This is the fixed foot of a robot arm. Datum: centre of its mounting face, z up; mm.

- Below: steel plate with M12 threads on a 284 circle, 7.5° either side of each diagonal; 8 mm dowels at (112, 112) and (-112, -112).
- Reducer's fixed carrier, 136 across, stands at z 25: eight M10 on a 104 circle, the first 22.5° from x; old grease leaves it at (0, 52).
- Turning above: reducer case 170 across, from z 33 up; stop arc 209 across, z 47 to 72; reducer flange 206, z 72 to 90; turret from z 90. They need a guard.
- Cable tube 55, sealed against grease; its flange, 77 across, seats at z 9 from below, three M4 on 68.
- Replaceable stop block, 15 thick, enters from below at x 94: ears 96 long, two M8 at y ±38, shoulders at z 15, finger to z 56.
- Mastering gauge: at the joint's zero its two 4 mm pins enter the rim at (0, 117, 78) and the turret at (0, 123.5, 100), both from +y.
- Loads: 2,750 N m tilting; 39 kN sideways on the finger in a crash.
- 200 a year.

The foot never moves, so weight costs the drives nothing and stiffness comes first. Grey iron suits that, and sand casting gives foot, boss and guard rim in one piece at 200 a year.

The foot is 260 square and 22 thick. Inside, a boss rises to the carrier's seat at z 25, with a 136 mm pilot 5 deep. Tilting puts about 2 x 2,750 / (8 x 0.052) = 13 kN on one M10; its head sits in a counterbore 11 mm deep, with 14 mm of iron above.

The rim is 236 across and ends at z 88, 2 mm under the turret. It thins from about 12 to 9 mm, which gives the mould its draft, and clears the stop arc all round.

The stop block lies in a slot milled from below. A cast bridge thickens the foot over it to z 30. That leaves 15 mm of iron over the block's ears, for the M8 threads and for the shoulder that a crash presses up against it. The grease leaves through a drilled passage to the foot's edge.

The part in build123d (millimetres):

```python
"""Base."""

import math
from collections import namedtuple
from build123d import *

X, Y, Z, ORIGIN = Vector(1, 0, 0), Vector(0, 1, 0), Vector(0, 0, 1), Vector(0, 0, 0)
CUT = Mode.SUBTRACT
FIT, LEAD, DRAFT, STOCK = 0.04, 0.5, 1.5, 3  # play of a pilot, lead-in chamfer, draft and machining stock of castings
TAP_DRILL = {3: 2.5, 4: 3.3, 5: 4.2, 6: 5, 8: 6.8, 10: 8.5, 12: 10.2}
CLEARANCE = {3: 3.4, 4: 4.5, 5: 5.5, 6: 6.6, 8: 9, 10: 11, 12: 13.5}
DRILL_POINT, JIG_DRILL_POINT = 140, 118
TOOLING_HOLE = 8.5  # a casting is screwed to its fixture through these
MASTER_HOLE, MASTER_DEPTH = 4, 5  # one on each side of every joint; a two-pin gauge enters both at the joint's zero
Cycloid = namedtuple("Cycloid", "flange circle screw case carrier out_circle out_screw flange_at flange_thick length")
HOLLOW_CYCLOID = Cycloid(206, 188, 8, 170, 136, 104, 10, 47, 18, 77)
CARRIER_SCREWS = 8
O_CORD = 2
O_DEPTH = 1.55
O_WIDTH = 2.7
GREASE_PLUG = 10
GREASE_THREAD = 14
Stop = namedtuple("Stop", "gear middle screws thick nose nose_out")
J1_STOP = Stop(HOLLOW_CYCLOID, 180, 2, 15, None, 10)
J1_BLOCK = (56, 14.5, 15)
J1_BLOCK_Z = 15
J1_BLOCK_SCREW = 38
J1_BLOCK_SEAT, J1_FINGER_WAY, J1_SLOT_WIDE, J1_BRIDGE = 90, 34, 17, (80, 30)  # the slots' lengths between centres; the cast bridge over them: degrees round the axis, draft
FOOT, FOOT_THICK, FOOT_CORNER, FOOT_CIRCLE, FOOT_SPREAD, FOOT_SEAT = 260, 22, 20, 284, 7.5, 20
BASE_D, BASE_BORE, BASE_HIGH, J1_FACE = 236, 212, 88, 25
DOWEL = 8
DOWEL_AT = 112
FOOT_STOCK = 5.5
J1_TUBE = 55
J1_TUBE_FLANGE = 77
J1_TUBE_CIRCLE = 68
J1_TUBE_SEAT = 9
J1_DRAIN_AT, J1_DRAIN_WAY, J1_DRAIN_SEAL = Vector(0, 52, J1_FACE), 8, 10  # the old grease leaves through the carrier and the foot


def facing(point, way):
    """The plane through a point that looks along way."""
    return Plane(point, x_dir=Y if abs(way.X) > 0.9 else X - way * way.X, z_dir=way)


def ring(centre, way, d, count, start=0):
    """Points on a bolt circle."""
    return [facing(centre, way).from_local_coords(Vector(d / 2, 0, 0).rotate(Axis.Z, start + 360 * k / count)) for k in range(count)]


def moved(points, by):
    return [p + by for p in points]


def spun(outline):
    """A solid of revolution about Z through (diameter, z); a third number is the radius of the arc that ends there."""
    with BuildPart() as solid:
        with BuildSketch(Plane.XZ):
            with BuildLine():
                for a, b in zip(outline, [*outline[1:], outline[0]]):
                    if len(b) > 2:
                        RadiusArc((a[0] / 2, a[1]), (b[0] / 2, b[1]), b[2])
                    else:
                        Line((a[0] / 2, a[1]), (b[0] / 2, b[1]))
            make_face()
        revolve(axis=Axis.Z)
    return solid.part


def turned(outline, points=(ORIGIN,), way=Z, mode=Mode.ADD):
    solid = spun(outline)
    add([facing(p, way) * solid for p in points], mode=mode)


def drum(d, start, end, points=(ORIGIN,), way=Z, bore=0, mode=Mode.ADD):
    turned([(bore, start), (d, start), (d, end), (bore, end)], points, way, mode)


def holes(points, way, d, depth):
    """Plain holes from mouths that look along way."""
    drum(d, -depth, 0, points, way, mode=CUT)


def seat(points, way, d, depth):
    """A bore with a lead-in."""
    turned([(0, 0), (d + 2 * LEAD, 0), (d, -LEAD), (d, -depth), (0, -depth)], points, way, CUT)


def tip(d, point=DRILL_POINT):
    return d / 2 / math.tan(math.radians(point / 2))


def master_holes(*places):
    """Mastering holes; a place is a mouth and the way that it looks."""
    for mouth, way in places:
        turned([(0, 3), (MASTER_HOLE, 3), (MASTER_HOLE, -MASTER_DEPTH), (0, -MASTER_DEPTH - tip(MASTER_HOLE, JIG_DRILL_POINT))], [mouth], way, CUT)


def pad(centre, way, size, thick, corner=0, taper=0, mode=Mode.ADD):
    """A rectangle on a face, drawn along way."""
    with BuildSketch(facing(centre, way)) as outline:
        RectangleRounded(*size[:2], corner) if corner else Rectangle(*size[:2])
    extrude(outline.sketch, thick, dir=way, taper=taper, mode=mode)


def trim(point, way):
    """Faces off all that lies beyond a plane."""
    pad(point, way, (900, 900), 300, mode=CUT)


def oval(start, end, width, plane):
    """A sketch of a slot between two centres on the plane's x axis."""
    with BuildSketch(plane) as outline:
        with Locations(((start + end) / 2, 0)):
            SlotCenterToCenter(end - start, width)
    return outline.sketch


FOOT_BOLTS = [p for side in (-1, 1) for p in ring(ORIGIN, Z, FOOT_CIRCLE, 4, 45 + side * FOOT_SPREAD)]
FOOT_DOWELS = [Vector(s * DOWEL_AT, s * DOWEL_AT, 0) for s in (-1, 1)]


def carrier_holes(gear, centre, way):
    return ring(centre, way, gear.out_circle, CARRIER_SCREWS, 22.5)


J1_BLOCK_HOLES = [Vector(s * J1_BLOCK_SCREW, 0, J1_BLOCK[2] / 2) for s in (-1, 1)]


def sealed_seat(mouth, way, d, depth):
    """A pilot bore with an O-ring's recess round its mouth."""
    holes([mouth], way, d + 2 * O_WIDTH, O_DEPTH)
    seat([mouth - way * O_DEPTH], way, d, depth - O_DEPTH)


def ring_seat(mouth, way, bore):
    """The recess of an O-ring that seals between two faces."""
    holes([mouth], way, bore + 2 * O_CORD, O_DEPTH)


def drain(mouth, way, depth, size=GREASE_PLUG, thread=GREASE_THREAD):
    """A blind tapped hole from the drill jig, such as the plugged ones that let the old grease out."""
    d = TAP_DRILL[size]
    turned([(0, 0), (size, 0), (size, -thread), (d, -thread), (d, -depth), (0, -depth - tip(d, JIG_DRILL_POINT))], [mouth], way, CUT)


J1_TUBE_SCREWS = ring(Z * J1_TUBE_SEAT, Z, J1_TUBE_CIRCLE, 3)
J1_BOLT_SEAT = 11
J1_BOSS = 160
J1_DRAIN = (Vector(0, FOOT / 2 + 0.5, FOOT_THICK / 2), Y, FOOT / 2 - J1_DRAIN_AT.Y + 5)
BASE_TOOLING = [p.rotate(Axis.Z, 90) for p in FOOT_DOWELS]
BASE_MASTERS = [(Vector(0, BASE_D / 2 - 0.7, 78), Y)]
J1_BLOCK_SCREWS = [Vector(J1_STOP.gear.circle / 2, p.X, J1_BLOCK_Z) for p in J1_BLOCK_HOLES]


def j1_block_slot(long, deep):
    """The floor of a slot that is milled into the foot from below."""
    return oval(-long / 2, long / 2, J1_SLOT_WIDE, Plane((J1_STOP.gear.circle / 2, 0, deep), x_dir=Y, z_dir=-Z))


def base_form():
    with BuildPart() as form:
        pad(Z * -FOOT_STOCK, Z, (FOOT + 1, FOOT + 1), FOOT_THICK + FOOT_STOCK, FOOT_CORNER, DRAFT)
        boss, top = J1_FACE + 5, BASE_HIGH + STOCK
        turned([(0, 0), (BASE_D + 12, 0), (BASE_D + 12, FOOT_THICK), (BASE_D + 1, FOOT_THICK + 6, 6), (BASE_D - 2, top), (BASE_BORE + 4, top), (BASE_BORE, FOOT_THICK + 5),
                (BASE_BORE - 10, FOOT_THICK, 5), (J1_BOSS + 12, FOOT_THICK), (J1_BOSS, boss), (0, boss)])
        with BuildSketch(Plane.XY.offset(FOOT_THICK)):
            Circle(BASE_D / 2)
            Polygon(ORIGIN, *[(X * BASE_D).rotate(Axis.Z, s * J1_BRIDGE[0] / 2) for s in (-1, 1)], align=None, mode=Mode.INTERSECT)
        extrude(amount=boss - FOOT_THICK, taper=J1_BRIDGE[1])
    return form.part


with BuildPart() as base:
    add(base_form())
    trim(ORIGIN, -Z)
    trim(Z * BASE_HIGH, Z)
    seat([Z * (J1_FACE + 5)], Z, HOLLOW_CYCLOID.carrier, 5)
    holes([ORIGIN], -Z, J1_TUBE_FLANGE + 4, J1_TUBE_SEAT)
    for z, way in ((J1_TUBE_SEAT, -Z), (J1_FACE, Z)):
        sealed_seat(Z * z, way, J1_TUBE, J1_FACE - J1_TUBE_SEAT)
    holes(J1_TUBE_SCREWS, -Z, 4, J1_FACE)
    holes(carrier_holes(HOLLOW_CYCLOID, ORIGIN, Z), -Z, 17.5, J1_BOLT_SEAT)
    holes(carrier_holes(HOLLOW_CYCLOID, ORIGIN, Z), -Z, CLEARANCE[10], J1_FACE)
    holes(moved(FOOT_BOLTS, Z * FOOT_SEAT), -Z, 20, 10)
    holes(FOOT_BOLTS, -Z, CLEARANCE[12], FOOT_THICK)
    holes(FOOT_DOWELS, -Z, DOWEL + FIT / 2, FOOT_THICK)
    holes(BASE_TOOLING, -Z, TOOLING_HOLE, FOOT_THICK)
    for long, deep in ((J1_BLOCK_SEAT, J1_BLOCK_Z), (J1_FINGER_WAY, J1_FACE + 5)):
        extrude(j1_block_slot(long, deep), deep, mode=CUT)
    holes(J1_BLOCK_SCREWS, -Z, 8, J1_FACE + 5 - J1_BLOCK_Z)
    holes([J1_DRAIN_AT], Z, J1_DRAIN_WAY, J1_FACE - FOOT_THICK / 2)
    ring_seat(J1_DRAIN_AT, Z, J1_DRAIN_SEAL)
    drain(*J1_DRAIN)
    master_holes(*BASE_MASTERS)

result = base.part
```
